Left-hand door for a tall classroom cabinet, 1,000 a year. It overlays the case and must fold back along the side.

Datum: cabinet centre line and ground level.
- Case: outer face 381 mm left of centre. Underside of the overhanging top at 1,636 mm.
- Right door: its edge is 2 mm right of centre. Keep a 4 mm gap.
- Hinge: pin 385 mm left. The leaf wraps round the door's edge, which must lie 379 mm left, onto its back. 28 screws 3 x 12, 12 mm from that edge, 50.8 mm pitch, centred at 914 mm, 10.5 mm of each in the door.
- Lock: 19 mm shell with 16 mm flats upright, 40 mm left, height 1,211 mm.
- Pull: two feet 12 x 18 mm with 5 mm corners, 6 mm deep, 40 mm left, at 1,066 and 1,154 mm, held by 3.5 mm screws from inside.
- Catch plate on the back: two 3 x 12 screws, 14.5 mm left, at 989 and 1,017 mm.

A child may hang 270 N on the free edge.

At the free edge, 383 mm from the pin, the child's 270 N makes 103 Nm. Spread over 28 hinge screws, this loads the top one sideways with about 15 N, so short screws hold. Their pilot holes are 11 mm deep. In 15 mm birch plywood that leaves 4 mm under the face, and 12 mm would leave 1 mm.

The door is 377 x 1,450 mm and ends 3 mm below the top, so it can swing under the overhang. It is routed from both faces. The front has the pull's two mortises, 6 mm deep, which leave 9 mm for the countersunk screws from inside. The back has the pilot holes for hinge and catch plate.

The lock hole is 19.4 mm across and 16.4 mm over its flats, so the shell can't turn. Corners are rounded to 12 mm, the front edges to 4 mm and the back edges to 2 mm, as children bump into them.

CAD program (FreeCAD, mm):

```python
"""Left door.

The origin is on the cabinet's centre line, in the plane of the door's back face, 203 mm above the ground. The front looks toward -Y.
"""

import math

import FreeCAD as App
import Part
from FreeCAD import Vector

WIDTH = 762
PLY = 15
FLOOR_T = 18
CASTER_H, RAIL_H = 130, 55
HOUSE, FIT = 6, 0.3  # depth of every housing, and its play for glue
EASE_R = 2  # edges that a hand meets inside
PLINTH = RAIL_H + FLOOR_T
FLOOR_Z = CASTER_H + PLINTH
PULL_SCREW = (3.5, 35)
FACE_SCREW = (3, 12)
CLEARANCE = {3: 3.4, 3.5: 4, 4: 4.5}
PILOT = {3: 2.1, 3.5: 2.5, 4: 2.8}
KNUCKLE = 12.7
KNUCKLES = 113
LEAF_T = 1
HINGE_PITCH = 50.8
LEAF_SCREW = 12
HINGE_L = KNUCKLE * KNUCKLES
HINGE_Z = 914 - FLOOR_Z
HEAD_PROUD = 0.5  # screw heads over a leaf
HINGE_HOLES = int(HINGE_L / HINGE_PITCH)
LEAF_ZS = [(i - (HINGE_HOLES - 1) / 2) * HINGE_PITCH for i in range(HINGE_HOLES)]
DOOR_GAP, DOOR_INSET, DOOR_H, DOOR_CORNER_R, DOOR_EDGE_R = 4, 2, 1450, 12, 4
DOOR_W = (WIDTH - DOOR_GAP) / 2 - DOOR_INSET
DOOR_Z = 908 - FLOOR_Z
DOOR_SCREW_X = WIDTH / 2 - DOOR_INSET - LEAF_SCREW
PULL_L, PULL_T, PULL_EDGE_R, PULL_Z = 106, 12, 5, 1110 - FLOOR_Z
PULL_LEG = 18
PULL_SCREW_ZS = [-(PULL_L - PULL_LEG) / 2, (PULL_L - PULL_LEG) / 2]
LOCK_X = 40
LOCK_Z = 1211 - FLOOR_Z
LOCK_D = 19
LOCK_AF = 16
LOCK_HOLE_R = 3.5
LOCK_PLAY = 0.4
BOLT_ZS = [-14, 14]
CATCH_Z = 800
CATCH_W = 14
KEEPER_T = 1.5
CATCH_X = (PLY + CATCH_W) / 2

FRONT = Vector(0, -1, 0)


def edges_through(shape):
    """Edges that run from front to back."""
    return [e for e in shape.Edges if abs(e.Vertexes[0].Y - e.Vertexes[-1].Y) > 1e-4]


def edges_at(shape, y):
    """Edges that lie in the plane at y."""
    return [e for e in shape.Edges if all(abs(v.Y - y) < 1e-4 for v in e.Vertexes)]


def pilot(part, screw, through, points):
    """Pilot holes for screws that first pass through so much of another piece."""
    radius, depth = PILOT[screw[0]] / 2, screw[1] - through + 0.5
    return part.cut([Part.makeCylinder(radius, depth, Vector(x, 0, z), FRONT) for x, z in points])


def door_panel(hand):
    x = hand * (DOOR_GAP + DOOR_W) / 2
    panel = Part.makeBox(DOOR_W, PLY, DOOR_H, Vector(x - DOOR_W / 2, -PLY, DOOR_Z - DOOR_H / 2))
    panel = panel.makeFillet(DOOR_CORNER_R, edges_through(panel))
    panel = panel.makeFillet(DOOR_EDGE_R, edges_at(panel, -PLY))
    return panel.makeFillet(EASE_R, edges_at(panel, 0))


def lock_hole(hand):
    r = (LOCK_D + LOCK_PLAY) / 2
    x = (LOCK_AF + LOCK_PLAY) / 2
    z = math.sqrt(r**2 - x**2)
    outline = Part.Wire([
        Part.LineSegment(Vector(x, 0, -z), Vector(x, 0, z)).toShape(),
        Part.Arc(Vector(x, 0, z), Vector(0, 0, r), Vector(-x, 0, z)).toShape(),
        Part.LineSegment(Vector(-x, 0, z), Vector(-x, 0, -z)).toShape(),
        Part.Arc(Vector(-x, 0, -z), Vector(0, 0, -r), Vector(x, 0, -z)).toShape(),
    ])
    hole = Part.Face(outline).extrude(FRONT * PLY)
    hole = hole.makeFillet(LOCK_HOLE_R, edges_through(hole))
    return hole.translated(Vector(hand * LOCK_X, 0, LOCK_Z))


def pull_seats(hand):  # mortises for the pull's feet
    w, h = PULL_T + FIT, PULL_LEG + FIT
    seats = []
    for z in PULL_SCREW_ZS:
        seat = Part.makeBox(w, HOUSE, h, Vector(hand * LOCK_X - w / 2, -PLY, PULL_Z + z - h / 2))
        seats.append(seat.makeFillet(PULL_EDGE_R, edges_through(seat)))
    return seats


hand = -1

part = door_panel(hand).cut(lock_hole(hand)).cut(pull_seats(hand))

# screw holes from the inside face, points given as (x, z)
for z in PULL_SCREW_ZS:
    point = Vector(hand * LOCK_X, 0, PULL_Z + z)
    part = part.cut(Part.makeCylinder(CLEARANCE[PULL_SCREW[0]] / 2, FLOOR_T, point, FRONT))
    part = part.cut(Part.makeCone(PULL_SCREW[0], 0, PULL_SCREW[0], point, FRONT))
part = pilot(part, FACE_SCREW, LEAF_T + HEAD_PROUD, [(hand * DOOR_SCREW_X, HINGE_Z + z) for z in LEAF_ZS])
part = pilot(part, FACE_SCREW, KEEPER_T, [(hand * CATCH_X, CATCH_Z + z) for z in BOLT_ZS])

result = part
Part.show(result)
```
